This head closes a screw compressor's oil separator and carries two spin-on cans. From the joint face's centre, in mm, x right, y back, z up:

Below, a flange 224 across with six M10 threads at radius 98, first on +x, and the O-ring; a central vortex tube, 69 across, bringing wet air; a G1/4 dip tube at (−56, 20). Top, z 86: M20 x 1.5 nipples, air element at x 42, oil filter at x −38; cans 76 across. Through the air element's nipple rises a standpipe, 12 across, its end pressed into an 11.8 bore from z 67.5 down to 61.5; clean air comes down inside it, and the oil to be scavenged gathers round it.

Side faces x ±80, y ±48; ports at z 54. Left: cooler, G3/8, out y 20, back y −20. Front: air end feed, G3/8, x −38; pressure valve, four M5 on a 38 square, x 42. Back: thermostat, M22 x 1.5, x −56; its 12 mm spool shuts the bypass from y 0. Right: safety valve, G1/2, y 22; pilot, G1/8, y −22; scavenge, G1/8, y 0, z 69.5.

10 bar, 105 °C, 400 yearly.

So many ports in one block would otherwise mean a manifold and pipes. A sand casting in A356 holds them all, and at 400 a year it avoids the cost of a die. The flange is 224 mm across, with spot faces 16 mm above the joint for the bolt heads. On it stands a block milled to 160 x 96 mm.

A cored dome over the vortex tube gathers the wet air. A 14 mm drilling takes it past the safety valve and up into the air element, so no valve can cut the vessel off from its relief. Clean air returns down the can's centre to the pressure valve.

Oil rises to the thermostat's bore. Cold, it takes the 12 mm bypass; hot, it goes round by the cooler. Both ways meet under the oil filter, whose centre feeds the air end.

The main passages cross at z 54 as straight drillings. Each starts at a port or under a can, so none needs a blanking plug.

CAD program (build123d, mm):

```python
"""Separator head."""

import math
from collections import namedtuple
from build123d import *

UP, DOWN, LEFT, RIGHT, FRONT, REAR = (0, 0, 1), (0, 0, -1), (-1, 0, 0), (1, 0, 0), (0, -1, 0), (0, 1, 0)
HOME = Location()
CUT = Mode.SUBTRACT
DRAFT, CAST_FILLET, DRILL_POINT = 1.5, 3, 140
G18 = (9.73, 0.907)
G14 = (13.16, 1.337)
G38 = (16.66, 1.337)
G12 = (20.96, 1.814)
G34 = (26.44, 1.814)
PORT_L = {G18: 8.5, G14: 12.5, G38: 12.5, G12: 14.5, G34: 16.5}  # full thread of an ISO 1179 port
COARSE = {2: 0.4, 3: 0.5, 4: 0.7, 5: 0.8, 6: 1, 8: 1.25, 10: 1.5}
CLEAR = {3: 3.4, 4: 4.5, 5: 5.5, 6: 6.6, 8: 9, 10: 11}
SEP_FLANGE_D = 224
SEP_FLANGE_T = 16
SEP_BOLT_R = 98
BLOCK_L, BLOCK_W, BLOCK_H, PLINTH_Z, GALLERY_Z, RISER_Y, SCAVENGE_Z = 160, 96, 86, 26, 54, 22, 69.5
MIST_X, OIL_FILTER_X, THERMOSTAT_X, OIL_PORT_Y, BYPASS_D, BYPASS_L = 42, -38, -56, 20, 12, 30
VORTEX_SEAT = (69, 12)
STANDPIPE = (12, 10, 75)
STANDPIPE_Z = 61.5
NIPPLE_THREAD = (20, 1.5)
THERMOSTAT_THREAD = (22, 1.5)
MPV_SCREW = 19


def at(origin=(0, 0, 0), z=UP, x=None):
    """A place: its origin, and the ways of its z and x axes."""
    return Plane(Vector(origin), x_dir=x or (RIGHT if abs(Vector(z).X) < 1e-9 else Vector(UP).cross(Vector(z))), z_dir=z).location


def spot(place, *point):
    return (place * Pos(*point)).position


def polar(radius, degrees):
    return radius * math.cos(math.radians(degrees)), radius * math.sin(math.radians(degrees))


def grid(xs, ys):
    return [(x, y) for x in xs for y in ys]


def rounded_path(points, radii, closed=False):
    """Lines from point to point, with an arc at each corner that has a radius."""
    points, corners = [Vector(p) for p in points], []
    for k, (p, radius) in enumerate(zip(points, radii)):
        if not radius:
            corners.append((p, None, p))
            continue
        back, on = (points[k - 1] - p).normalized(), (points[(k + 1) % len(points)] - p).normalized()
        half = math.acos(back.dot(on)) / 2
        leg = radius / math.tan(half)
        corners.append((p + back * leg, p + (back + on).normalized() * (radius / math.sin(half) - radius), p + on * leg))
    edges = []
    for k, (start, middle, end) in enumerate(corners):
        if middle is not None:
            edges.append(Edge.make_three_point_arc(start, middle, end))
        following = corners[(k + 1) % len(corners)][0]
        if (closed or k < len(corners) - 1) and (following - end).length > 1e-6:
            edges.append(Edge.make_line(end, following))
    return edges


def outline(points):
    """A closed outline in XY from (x, y) or (x, y, corner radius)."""
    return Wire(rounded_path([p[:2] for p in points], [p[2] if len(p) > 2 else 0 for p in points], closed=True))


def oblong(x, y, width, height, radius=0):
    return outline([(x + a * width / 2, y + b * height / 2, radius) for a, b in ((-1, -1), (1, -1), (1, 1), (-1, 1))])


def circle(x, y, d):
    return Wire.make_circle(d / 2, Plane((x, y, 0)))


def prism(wires, z0, z1, mode=Mode.ADD, place=HOME, pierced=()):
    """Extrudes one outline, or each of several, from z0 to z1."""
    add([place * Pos(0, 0, z0) * Solid.extrude(Face(w, list(pierced)), (0, 0, z1 - z0)) for w in (wires if isinstance(wires, list) else [wires])], mode=mode)


def revolved(profile, mode=Mode.ADD, place=HOME):
    """Revolves a closed profile of (r, z) or (r, z, corner radius) about z."""
    add(place * Solid.revolve(Plane.XZ * Face(outline(profile)), 360, Axis.Z), mode=mode)


def tapered(wires, z0, z1, mode=Mode.ADD, place=HOME, draft=DRAFT):
    """Extrudes outlines from z0 to z1, narrowing by a casting's draft."""
    faces = [Pos(0, 0, z0) * Face(w) for w in (wires if isinstance(wires, list) else [wires])]
    add([place * Solid.extrude_taper(f if f.normal_at().Z * (z1 - z0) > 0 else -f, (0, 0, z1 - z0), draft) for f in faces], mode=mode)


def blend(casting, radius=CAST_FILLET):
    """Fillets the corners that the last feature has made."""
    fillet(casting.edges(Select.NEW), radius)


Hole = namedtuple("Hole", "mouths along d depth end finish size length", defaults=(None, None, 0))


def drilled(d, depth, mouths, along, end="point"):
    """Holes at full diameter to a depth; they end in the drill's "point", "flat" or "through"."""
    return Hole([Vector(m) for m in mouths], Vector(along), d, depth, end)


def tapped(size, length, mouths, along, end="point", depth=None):
    d, pitch = size if isinstance(size, tuple) else (size, COARSE[size])
    return drilled(round(d - pitch + 0.01, 1), depth or length + 3 * pitch * (end != "through"), mouths, along, end)._replace(finish="tap", size=(d, pitch), length=length)


def pipe_port(size, mouths, along, depth=None):
    return tapped(size, PORT_L[size], mouths, along, depth=depth)


def reamed(d, length, mouths, along, end="point"):
    return drilled(round(d - 0.2, 1), length + 1.5 * (end != "through"), mouths, along, end)._replace(finish="ream", size=(d, 0), length=length)


def level(z, centres=((0, 0),)):
    return [(x, y, z) for x, y in centres]


def drill(table):
    for hole in table:
        r, point = hole.d / 2, hole.d / 2 / math.tan(math.radians(DRILL_POINT / 2)) * (hole.end == "point")
        wall = [(hole.size[0] / 2, 0), (hole.size[0] / 2, hole.length)] if hole.finish else []
        wall += [(r, hole.length), (r, hole.depth)] * (hole.depth > hole.length)
        cutter = Solid.revolve(Plane.XZ * Face(outline([(0, 0), *wall, (0, hole.depth + point)])), 360, Axis.Z)
        add([Plane(mouth, z_dir=hole.along).location * cutter for mouth in hole.mouths], mode=CUT)


SEP_HEAD_BOLTS = [polar(SEP_BOLT_R, 60 * k) for k in range(6)]
OIL_PORTS = [at((-BLOCK_L / 2, OIL_PORT_Y, GALLERY_Z), LEFT), at((-BLOCK_L / 2, -OIL_PORT_Y, GALLERY_Z), LEFT), at((OIL_FILTER_X, -BLOCK_W / 2, GALLERY_Z), FRONT)]
MPV_PORT, THERMOSTAT_PORT = at((MIST_X, -BLOCK_W / 2, GALLERY_Z), FRONT, UP), at((THERMOSTAT_X, BLOCK_W / 2, GALLERY_Z), REAR)
PILOT_PORT, SCAVENGE_PORT = at((BLOCK_L / 2, -RISER_Y, GALLERY_Z), RIGHT), at((BLOCK_L / 2, 0, SCAVENGE_Z), RIGHT)
MPV_SCREWS = grid((-MPV_SCREW, MPV_SCREW), (-MPV_SCREW, MPV_SCREW))
MIST_SEAT, FILTER_SPOT, RELIEF_MOUTH, DIP_MOUTH = [(MIST_X, 0, BLOCK_H)], [(OIL_FILTER_X, 0, BLOCK_H)], [(BLOCK_L / 2, RISER_Y, GALLERY_Z)], [(THERMOSTAT_X, OIL_PORT_Y, 0)]
HEAD_SPOT_FACES = drilled(23, 5, level(SEP_FLANGE_T + 5, SEP_HEAD_BOLTS), DOWN, "flat")
HEAD_HOLES = [
    drilled(CLEAR[10], SEP_FLANGE_T + 1.5, level(0, SEP_HEAD_BOLTS), UP, "through"),
    # Wet air: from the cored dome past the safety valve, and up into the element
    pipe_port(G12, RELIEF_MOUTH, LEFT), drilled(14, BLOCK_L / 2 - 8, RELIEF_MOUTH, LEFT), drilled(13, BLOCK_H - GALLERY_Z, [(MIST_X, RISER_Y, BLOCK_H)], DOWN),
    # Clean air: down the standpipe to the minimum pressure valve and the pilot line
    tapped(NIPPLE_THREAD, 13, MIST_SEAT + FILTER_SPOT, DOWN, "flat", 18.5), reamed(STANDPIPE[0] - 0.2, BLOCK_H - STANDPIPE_Z, MIST_SEAT, DOWN), drilled(11, BLOCK_H - GALLERY_Z, MIST_SEAT, DOWN),
    drilled(13, BLOCK_W / 2 + 6, [MPV_PORT.position], REAR), tapped(5, 11, [spot(MPV_PORT, x, y, 0) for x, y in MPV_SCREWS], REAR),
    pipe_port(G18, [PILOT_PORT.position, SCAVENGE_PORT.position], LEFT), drilled(3.3, BLOCK_L / 2 - MIST_X - 5, [PILOT_PORT.position, SCAVENGE_PORT.position], LEFT),  # the scavenge line drains the room round the standpipe
    # Oil: up the dip tube to the thermostat, through the cooler or the bypass, then through the filter to the air end
    tapped(G14, 12, DIP_MOUTH, UP), drilled(9, GALLERY_Z, DIP_MOUTH, UP),
    tapped(THERMOSTAT_THREAD, 12, [THERMOSTAT_PORT.position], FRONT, "flat", BLOCK_W / 2), drilled(BYPASS_D, BLOCK_W / 2 + BYPASS_L, [THERMOSTAT_PORT.position], FRONT, "flat"),
    pipe_port(G38, [p.position for p in OIL_PORTS[:2]], RIGHT, 15), drilled(10, BLOCK_L / 2 + THERMOSTAT_X, [p.position for p in OIL_PORTS[:2]], RIGHT),
    drilled(9, BLOCK_H - GALLERY_Z, [(THERMOSTAT_X, 4 - OIL_PORT_Y, BLOCK_H)], DOWN), drilled(11, BLOCK_H - GALLERY_Z + 6, FILTER_SPOT, DOWN),
    pipe_port(G38, [OIL_PORTS[2].position], REAR), drilled(10, BLOCK_W / 2, [OIL_PORTS[2].position], REAR)]


def separator_head_casting():
    """It parts under the flange."""
    with BuildPart() as casting:
        tapered(circle(0, 0, SEP_FLANGE_D), 0, SEP_FLANGE_T + 1.5)
        tapered(oblong(0, 0, BLOCK_L + 9, BLOCK_W + 9, 14), 0, BLOCK_H)
        blend(casting, 5)
    return casting.part


def separator_dome():
    """The cored room over the vortex tube."""
    with BuildPart() as core:
        tapered(oblong(0, 0, 38, 58, 14), 0, GALLERY_Z + 12)
        fillet(core.edges().group_by(Axis.Z)[-1], 5)
    return core.part


r, depth = VORTEX_SEAT[0] / 2, VORTEX_SEAT[1]
with BuildPart() as head:
    add(separator_head_casting())
    add(separator_dome(), mode=CUT)
    prism(circle(0, 0, SEP_FLANGE_D), PLINTH_Z, BLOCK_H, CUT, pierced=[oblong(0, 0, BLOCK_L, BLOCK_W)])
    revolved([(0, 0), (r + 1, 0), (r, 1), (r, depth), (0, depth)], CUT)
    drill([*HEAD_HOLES, HEAD_SPOT_FACES])

result = head.part
```
